We need the cover and deck of a mains-powered bench syringe pump, 1,500 a year. Datum: footprint centre at bench level; x right, y back, z up.

- Floor plate: x ±111, y -70.5 to 71.5, z 8 to 9.5. M3 fixings at (±103, -58, 9.5) and, on standoffs, (±103, 62, 49.5).
- Deck: between a frame at z 65 and foam at z 68. Through it pass 8 mm spacers at x -97.75, 62.5, 75.5, y 24.5 and 48.5; a 12 mm spring at (73.5, 62.5); a belt, 17 mm square at (95.5, 36.5).
- Front panel: keypad 172 x 25 centred at (0, -38, 32.5), rising 4° backward. Under it a window, 68 x 18 x 0.8, at x -44.5, and a key board, 68 x 18 x 1.15, at x 43.5. The display behind the window shows 61 x 12.5; the key board's five wires go down at (43.5, -42).
- Boards: top faces z 20.5, screws 75 x 31 about (-44.5, -38) and 56 x 42 about (54, -32).
- Mains inlet: 51.5 x 31, centred (15, 71.5, 31), in an upright tab of the floor plate, x -35 to 65 and up to z 53, which closes the back round it.

Drips and ethanol wipes. Footprint limit 255 x 175.

The piece encloses mains and has many seats and bosses, so I mould it in flame-retardant ABS, drawn upward, with a 3 mm wall and 1.5° draft on the sides. The nose differs: it curls under outside but is straight inside, so its wall is 4.4 mm at z 16, where it may sink a little, and 1.5 mm at the rim.

The deck is flat at z 68, with 0.3 mm clearance round each spacer. In front the wall drops to the 4° apron. The keypad lies in a 0.5 mm recess, with deeper seats for window and key board. Under the key board's seat the wall is thickened inside, which leaves 2.35 mm instead of 1.35. The walls of recess and seats flare 5° from square to the apron, which gives the rear ones 1° of draft. Cut square, these would lean 4° forward and be undercut, by 0.08 mm at the key board's seat. Window and key board have 0.2 mm of play all round at the floor of their seats; the flare adds 0.1 mm at the mouth of the key board's.

The rear fixing bosses end at z 49.5 and are only 15.5 mm tall; carried down to the floor they would be 55.5 mm, hard to fill and to draw. Ribs tie all four corner bosses to the side walls. The board bosses are cored for 2.2 mm self-tapping screws.

Over the inlet stands a porch with a 2 mm gutter that drains to both sides. The notch's ceiling falls 5° outward, so drips run away from the inlet. With the porch the housing is 229 x 156 mm.

The model, in build123d:

```python
"""Housing."""

import math
from build123d import *

def tan(degrees):
    return math.tan(math.radians(degrees))


LENGTH, DEPTH, WALL, DRAFT = 229, 152, 3, 1.5
RIM, DECK = 6, 68  # heights over the bench
RISER_Y, RISER_LEAN, APRON_SLOPE = 1, 3, 4
EDGE_R, BACK_R, DECK_R, COVE_R, NOSE_R, CURL_R, ROOT_R = 3, 4, 10, 8, 14, 16, 0.8
NOSE_Y, NOSE_Z = -75.5, 16  # the nose curls under below this line
NOSE_WALL = 4.4  # straight inside, so that the core draws
FEET = [(x, y) for x in (-103, 103) for y in (-58, 62)]
FOOT_H = 8
KEY_Y, KEY_Z = -38, 32.5  # middle of the keypad, on the apron
PAD_L = 172
PAD_W = 25
PAD_R = 4
RECESS = 0.5
KEYS_X = [18 + 17 * k for k in range(4)]
KEY_SPACER_T = 0.35
LCD_X, VIEW, VIEW_R, PANE, PANE_T = -44.5, (61, 12.5), 1.5, (68, 18), 0.8
KEY_BOARD_X, TAIL_AT, TAIL_SLOT = sum(KEYS_X) / len(KEYS_X), (0, -4), (10, 7)  # the key board has the pane's size
LCD_HOLES = (75, 31)
BOARD_Z = KEY_Z - 12
BOARD_X = 54
BOARD_Y = -32
BOARD_HOLES = (56, 42)
SPACER_D = 8
SPACER_L = 4
BLOCK_Z = DECK - WALL + SPACER_L
AXIS_Y = 36.5
END_X = -88
END_T = 19.5
HOLDER_X = 56.5
FIX_PITCH = 24
HOLDER_FIX = (6, 19)
POCKET_AT = 21.5
POCKET = (26, 17)
POCKET_R = 3.5
BELT_GAP = POCKET[1]  # square opening in the deck, for the belt
THRUST_X = HOLDER_X + POCKET_AT
POST_X = 73.5
POST_Y = 62.5
SEAT_Z = 43
SPRING_BORE_H = 4
SPRING_L = BLOCK_Z + SPRING_BORE_H - SEAT_Z
CLAMP_SPRING = dict(wire=0.8, outer=12, active_coils=18, free_length=118, fitted_length=SPRING_L)
BASE_T = 1.5
BASE_Z = FOOT_H
BASE_Y = (-70.5, 71.5)
FLOOR = BASE_Z + BASE_T
STANDOFF_L = 40
CORNERS = [(x, y, FLOOR + (STANDOFF_L if y > RISER_Y else 0)) for x, y in FEET]
INLET_X = 15
NOTCH_W = 55
NOTCH_TOP = 49
PORCH_Y, GUTTER, DRIP_SLOPE = 79, 2, 5  # over the inlet
UP = (Align.CENTER, Align.CENTER, Align.MIN)
PANEL = Plane(Location((0, KEY_Y, KEY_Z), (APRON_SLOPE, 0, 0)))


def grid(x, y, pitches):
    return [(x + i * pitches[0] / 2, y + j * pitches[1] / 2) for i in (-1, 1) for j in (-1, 1)]


LCD_SCREWS, BOARD_SCREWS = grid(LCD_X, KEY_Y, LCD_HOLES), grid(BOARD_X, BOARD_Y, BOARD_HOLES)
BLOCK_SCREWS = [(x, AXIS_Y + s * FIX_PITCH / 2) for x in (END_X - END_T / 2, *[HOLDER_X + at for at in HOLDER_FIX]) for s in (-1, 1)]


def case_form(wall=0):
    """The housing's outer form or, with a wall, the room inside it."""
    def apron(y):
        return y, KEY_Z - wall + (y - KEY_Y) * tan(APRON_SLOPE)

    top, low = DECK - wall, NOSE_Z - CURL_R - 1
    back, side, riser = DEPTH / 2 - wall, LENGTH / 2 - wall, RISER_Y + wall
    nose = NOSE_Y + (NOSE_WALL if wall else 0)
    corners = [((back - (top - RIM) * tan(DRAFT), top), BACK_R - 0.8 * wall),
               ((riser, top), DECK_R - wall),
               (apron(riser - (DECK - KEY_Z) * tan(RISER_LEAN)), COVE_R + wall),
               (apron(nose + (0.2 if wall else 0)), NOSE_R - wall),
               ((nose - (0.2 if wall else 0), low), 0 if wall else CURL_R),
               ((back + (RIM - low) * tan(DRAFT), low), 0)]
    with BuildPart() as form:
        with BuildSketch(Plane.YZ) as profile:
            Polygon(*[point for point, _ in corners], align=None)
            for point, radius in corners:
                if radius:
                    fillet(profile.vertices().sort_by_distance(point)[0], radius)
        extrude(amount=LENGTH, both=True)
        with BuildSketch(Plane.XZ):
            with Locations((0, low)):
                Trapezoid(2 * (side + (RIM - low) * tan(DRAFT)), 2 * DECK, 90 - DRAFT, align=(Align.CENTER, Align.MIN))
        extrude(amount=DEPTH, both=True, mode=Mode.INTERSECT)
        ends = form.faces().sort_by(Axis.X)
        fillet(ends[0].edges() + ends[-1].edges(), EDGE_R - 0.7 * wall)
        split(bisect_by=Plane.XY.offset(RIM - wall / 2))
    return form.part


def arch(width, top, radius):
    """The outline round the inlet, drafted 3 degrees."""
    with BuildSketch() as outline:
        with Locations((INLET_X, top)):
            Trapezoid(width + 2 * top * tan(3), top, 87, align=(Align.CENTER, Align.MAX))
        fillet(outline.vertices().group_by(Axis.Y)[-1], radius)
    return outline.sketch


def case_skin():
    roof, lip = NOTCH_TOP + WALL, NOTCH_TOP + WALL + GUTTER
    with BuildPart() as skin:
        with BuildSketch(Plane.YZ):  # a porch over the inlet, whose gutter sheds drips to both sides
            Polygon((BASE_Y[1], RIM), (PORCH_Y + (lip - RIM) * tan(DRAFT), RIM), (PORCH_Y, lip), (PORCH_Y - 1.5, lip), (PORCH_Y - 2, roof), (BASE_Y[1], roof), align=None)
        extrude(amount=LENGTH, both=True)
        with BuildSketch(Plane.XZ):
            add(arch(NOTCH_W + 2 * WALL, lip, 2 * WALL))
        extrude(amount=-DEPTH, mode=Mode.INTERSECT)
        add(case_form())
        with BuildSketch(PANEL.offset(-RECESS)):  # recess and seats flare, so that their rear walls have 1 degree of draft
            RectangleRounded(PAD_L + 0.6, PAD_W + 0.6, PAD_R + 0.3)
        extrude(amount=1 + RECESS, taper=-1 - APRON_SLOPE, mode=Mode.SUBTRACT)
        for x, depth in ((LCD_X, PANE_T), (KEY_BOARD_X, PANE_T + KEY_SPACER_T)):  # seats of the window and the key board
            with BuildSketch(PANEL.offset(-RECESS - depth)):
                with Locations((x, 0)):
                    Rectangle(PANE[0] + 0.4, PANE[1] + 0.4)
            extrude(amount=RECESS + depth, taper=-1 - APRON_SLOPE, mode=Mode.SUBTRACT)
    return skin.part


def deck_openings():
    """For the spacers, the clamp's spring and the belt"""
    with BuildSketch() as openings:
        with Locations(*BLOCK_SCREWS):
            Circle(SPACER_D / 2 + 0.3)
        with Locations((POST_X, POST_Y)):
            Circle(CLAMP_SPRING["outer"] / 2 + 0.5)
        with Locations((THRUST_X + POCKET[0] - BELT_GAP / 2, AXIS_Y)):
            RectangleRounded(BELT_GAP, BELT_GAP, POCKET_R)
    return openings.sketch


def case_room():
    """All that the core forms: the room between the bosses, and the openings"""
    def ceiling(y):
        return DECK - WALL if y > RISER_Y else KEY_Z - WALL + (y - KEY_Y) * tan(APRON_SLOPE)

    bosses = [*[(*at, 7.6, 4) for at in CORNERS], *[(*at, BOARD_Z, 4.8, 1.75) for at in LCD_SCREWS + BOARD_SCREWS]]
    with BuildPart() as room:
        add(case_form(WALL))
        for x, y, z, outside, hole in bosses:
            height = ceiling(y) - z
            with Locations((x, y, z)):
                Cone(outside / 2, outside / 2 + (height + 2) * tan(0.5), height + 2, align=UP, mode=Mode.SUBTRACT)
                fillet(room.edges(Select.LAST).sort_by(Axis.Z)[-1], ROOT_R)
                Cone(hole / 2, hole / 2 - height * tan(0.5), height, align=UP)
        for x, y, z in CORNERS:  # ribs tie the corner bosses to the side walls
            with BuildSketch(Plane.XY.offset(z)):
                with Locations((x + math.copysign(7, x), y)):
                    Rectangle(8, 1.2)
            extrude(amount=ceiling(y) + 1 - z, taper=-0.5, mode=Mode.SUBTRACT)
        with BuildSketch(PANEL.offset(0.5 - WALL)):  # keeps the wall even under the key board's seat
            with Locations((KEY_BOARD_X, 0)):
                Rectangle(PANE[0] + 5, PANE[1] + 5)
        extrude(amount=-1.5, taper=45, mode=Mode.SUBTRACT)
        with BuildSketch(Plane.XY.offset(KEY_Z)):
            with Locations((LCD_X, KEY_Y)):
                RectangleRounded(VIEW[0] + 1, VIEW[1] + 1, VIEW_R)
            with Locations((KEY_BOARD_X + TAIL_AT[0], KEY_Y + TAIL_AT[1])):
                RectangleRounded(*TAIL_SLOT, 1)
        extrude(amount=-2 * WALL)
        with BuildSketch(Plane.XY.offset(DECK)):
            add(deck_openings())
        extrude(amount=WALL + 1, both=True)
        with BuildSketch(Plane.XZ.offset(-PORCH_Y - 2)):  # the inlet's notch, whose ceiling falls outward
            add(arch(NOTCH_W, NOTCH_TOP, WALL))
        extrude(amount=4 * WALL, dir=(0, -1, tan(DRIP_SLOPE)))
    return room.part


with BuildPart() as housing:
    add(case_skin())
    add(case_room(), mode=Mode.SUBTRACT)

result = housing.part
```
